- Holds the motor of a vertical ball screw, hanging shaft-up below the plate, on the back of an upright column.
- Datum: screw axis, at the motor's flange face.
- Column: flat face 30 in front of the axis. Two M6 screws come through it at 34 to each side, 6 above the datum.
- Motor: 57 square, pilot 38.1 × 1.6, four M4 threads 6.5 deep on a 47.14 square, shaft 24 long, 1.25 kg, 2 N m.
- A disc coupling, 30 across, starts 13 above the datum and takes up small errors of alignment.
- Room: an electrics tray 32 behind the axis; gussets 85 to each side.
- Indoors, dry. 150 a year.

Loads are light: 2 N m over screws 68 apart is 29 N on each. Access and a square mounting face matter more. The plate is milled from 6061, 84 wide, 58 deep and 12 thick.

Twelve millimetres leaves 3 mm of metal above and below the M6 threads in its front edge, and still lets 11 mm of the motor's shaft into the coupling. The threads are 14 deep and pass 5 mm beside the motor's screw holes.

A 38.2 bore goes right through: it centres the motor and is wider than the coupling. Four 4.5 holes take the motor's screws from above. The rear edge ends 28 behind the axis, 4 short of the tray, with its corners cut by 6.

There are no dowels to the column. The motor is lined up through the coupling before the screws are tightened.

CAD program (build123d, mm):

```python
"""Z motor plate."""

from build123d import *

UP = (0, 0, 1)
DOWN = (0, 0, -1)
FRONT = (0, -1, 0)
BACK = (0, 1, 0)
RIGHT = (1, 0, 0)
HANGING = (Align.CENTER, Align.CENTER, Align.MAX)


def grid(pitch_u, pitch_v, columns=2, rows=2, about=(0, 0)):
    return [(about[0] + (i - (columns - 1) / 2) * pitch_u, about[1] + (j - (rows - 1) / 2) * pitch_v) for i in range(columns) for j in range(rows)]


def pairs(u, *levels):
    """Spots to the left and to the right of the middle."""
    return [(side * u, v) for side in (-1, 1) for v in levels]


PITCH = {2.5: 0.45, 3: 0.5, 4: 0.7, 5: 0.8, 6: 1, 8: 1.25}
CLEARANCE = {2.5: 2.9, 3: 3.4, 4: 4.5, 5: 5.5, 6: 6.6, 8: 9}
LEAD_IN = 0.4
DOWEL_D = 6
DOWEL_L = 16
MOTOR_PILOT = 38.1
MOTOR_HOLES = grid(47.14, 47.14)
COLUMN_Y = 134
Z_AXIS_Y, SUPPORT_W, SUPPORT_D, SUPPORT_SCREW_X, SUPPORT_DOWEL_X = 164, 84, 58, 34, 14
SUPPORTS = {"motor": (146, 12), "thrust": (202, 24), "top": (474, 16)}  # underside and thickness


def on(spots, level, facing=UP):
    """Places on a face, their z pointing out of it. Spots are (x, y) on a top or bottom, (x, z) on a front or back, (y, z) on a side."""
    axis = [abs(k) for k in facing].index(1)
    return [Plane((*spot[:axis], level, *spot[axis:]), x_dir=BACK if axis == 0 else RIGHT, z_dir=facing).location for spot in spots]


def slab(xs, ys, zs, mode=Mode.ADD):
    with Locations((sum(xs) / 2, sum(ys) / 2, sum(zs) / 2)):
        Box(abs(xs[1] - xs[0]), abs(ys[1] - ys[0]), abs(zs[1] - zs[0]), mode=mode)


def drilled(places, d, depth):
    with Locations(*places):
        Cylinder(d / 2, depth, align=HANGING, mode=Mode.SUBTRACT)


def coned(places, d, depth):
    with Locations(*places):
        Cone(d / 2 - depth, d / 2, depth, align=HANGING, mode=Mode.SUBTRACT)


def bored(places, d, depth):
    """A reamed or bored seat with its lead-in."""
    drilled(places, d, depth)
    coned(places, d + 2 * LEAD_IN, LEAD_IN)


def tapped(places, size, depth, blind=True):
    drilled(places, size, depth)
    if blind:
        drilled(places, size - PITCH[size], depth + 2 * PITCH[size])


def support(name, dowels=True):
    """The blank of a block on the column's back, with its origin on the ball screw's axis."""
    t, face = SUPPORTS[name][1], COLUMN_Y - Z_AXIS_Y
    with BuildPart() as block:
        slab((-SUPPORT_W / 2, SUPPORT_W / 2), (face, face + SUPPORT_D), (0, t))
        chamfer(block.edges().filter_by(Axis.Z).group_by(Axis.Y)[-1], 6)
        tapped(on(pairs(SUPPORT_SCREW_X, t / 2), face, FRONT), 6, 14)
        if dowels:
            bored(on(pairs(SUPPORT_DOWEL_X, t / 2), face, FRONT), DOWEL_D, DOWEL_L / 2)
    return block.part


t = SUPPORTS["motor"][1]
with BuildPart() as plate:
    add(support("motor", dowels=False))  # the coupling centres it
    bored(on([(0, 0)], 0, DOWN), MOTOR_PILOT + 0.1, t)
    drilled(on(MOTOR_HOLES, t), CLEARANCE[4], t)

result = plate.part
```
